Under a microscope stage hangs a fixed post 7.96 mm in diameter, and a part turning on it must carry torque from a knob up to a fixed rack, moving the stage 30 mm. Measured down from the post's collar, against which the part is pressed with 25 N by a spring washer 41.8 mm below, the brass rack of module 0.4 and 20 degree pressure angle lies from 2.3 to 5.3 mm with its pitch line 7.2 mm from the axis; a cover's floor begins at 5.5 mm and has a slot 13.8 mm wide; and the moulded knob's hub, 13.1 mm in bore where it grips, sits from 28.8 to 40.8 mm. Pupils wind the 25.5 mm knob into its stops, taken as 20 N at the rim or 255 N mm. Yearly need is 20,000, for use with grease and ethanol wipes.

Pinion and sleeve are one piece of free-cutting steel, turned, hobbed and blackened, so the teeth cannot slip on the sleeve. At the stop the teeth see 255 / 7.2 = 35 N.

A pitch radius of 7.2 mm at module 0.4 gives 36 teeth, and 45 mm of travel a turn. Their root diameter is 13.4 mm. The sleeve below is 13.2 mm, so the hob runs out over it without cutting it.

The toothed length is 5.1 mm, from the collar down to 0.4 mm above the cover's floor, and it covers 2.8 mm of the rack's height.

The 8 mm bore is reamed right through. With 0.04 mm of play over 41.8 mm, the sleeve hardly tilts although the knob pushes at one end and the rack at the other.

A knurl of 32 grooves, 6 mm long and 0.25 mm deep, bites into the plastic hub and carries the torque.

The model, in FreeCAD:

```python
"""Stage pinion. z runs up along the post, whose collar is at z = 136.8."""

from math import acos, cos, degrees, pi, radians, sin, tan

import FreeCAD as App
import Part
from FreeCAD import Vector

MODULE, BACKLASH = 0.4, 0.05
Y_TEETH = 36
POST_D = 8
BARREL_Z = (95, 136.8)
BARREL_D = 13.2
Y_KNOB = (25.5, 88, 108)


def polar(r, angle):
    return Vector(r * cos(radians(angle)), r * sin(radians(angle)), 0)


def gear(teeth, shift=0):
    """Involute outline at 20 degrees, with a tooth on +x."""
    pitch_r = MODULE * teeth / 2
    base, root, tip = pitch_r * cos(radians(20)), pitch_r + MODULE * (shift - 1.25), pitch_r + MODULE * (shift + 1)
    low = max(base, root + 0.1)

    def involute(r):
        angle = acos(min(1, base / r))
        return tan(angle) - angle

    def half(r):
        return degrees((MODULE * (pi / 2 + 2 * shift * tan(radians(20))) - BACKLASH) / (2 * pitch_r) + involute(pitch_r) - involute(r))

    def side(r, way, n):
        return polar(r, n * 360 / teeth + way * half(max(r, low)))

    radii, edges = (low, (low + tip) / 2, tip), []
    for k in range(teeth):
        edges += [
            Part.LineSegment(side(root, -1, k), side(low, -1, k)).toShape(),
            Part.Arc(*[side(r, -1, k) for r in radii]).toShape(),
            Part.LineSegment(side(tip, -1, k), side(tip, 1, k)).toShape(),
            Part.Arc(*[side(r, 1, k) for r in radii[::-1]]).toShape(),
            Part.LineSegment(side(low, 1, k), side(root, 1, k)).toShape(),
            Part.LineSegment(side(root, 1, k), side(root, -1, (k + 1) % teeth)).toShape(),
        ]
    return Part.Face(Part.Wire(edges))


Y_PINION_Z, KNOB_HUB = 131.7, 12
BARREL_KNURL = (BARREL_D, Y_KNOB[2] - KNOB_HUB / 2, Y_KNOB[2], 32)

# Barrel with a chamfered lower end
chamfer = 0.3
barrel = Part.makeCone(BARREL_D / 2 - chamfer, BARREL_D / 2, chamfer, Vector(0, 0, BARREL_Z[0]))
barrel = barrel.fuse(Part.makeCylinder(BARREL_D / 2, Y_PINION_Z - BARREL_Z[0] - chamfer, Vector(0, 0, BARREL_Z[0] + chamfer)))

# Pinion
pinion = gear(Y_TEETH).extrude(Vector(0, 0, BARREL_Z[1] - Y_PINION_Z))
barrel = barrel.fuse(pinion.translated(Vector(0, 0, Y_PINION_Z)))

# Bore for the post
barrel = barrel.cut(Part.makeCylinder(POST_D / 2, BARREL_Z[1] - BARREL_Z[0] + 2, Vector(0, 0, BARREL_Z[0] - 1)))

# Knurl
d, low, high, lines = BARREL_KNURL
corners = [Vector(d / 2 - 0.25, 0, low), Vector(d / 2 + 0.1, -0.35, low), Vector(d / 2 + 0.1, 0.35, low)]
groove = Part.Face(Part.makePolygon(corners + corners[:1])).extrude(Vector(0, 0, high - low))
barrel = barrel.cut([groove.rotated(Vector(0, 0, 0), Vector(0, 0, 1), k * 360 / lines) for k in range(lines)])

result = barrel.removeSplitter()
Part.show(result)
```
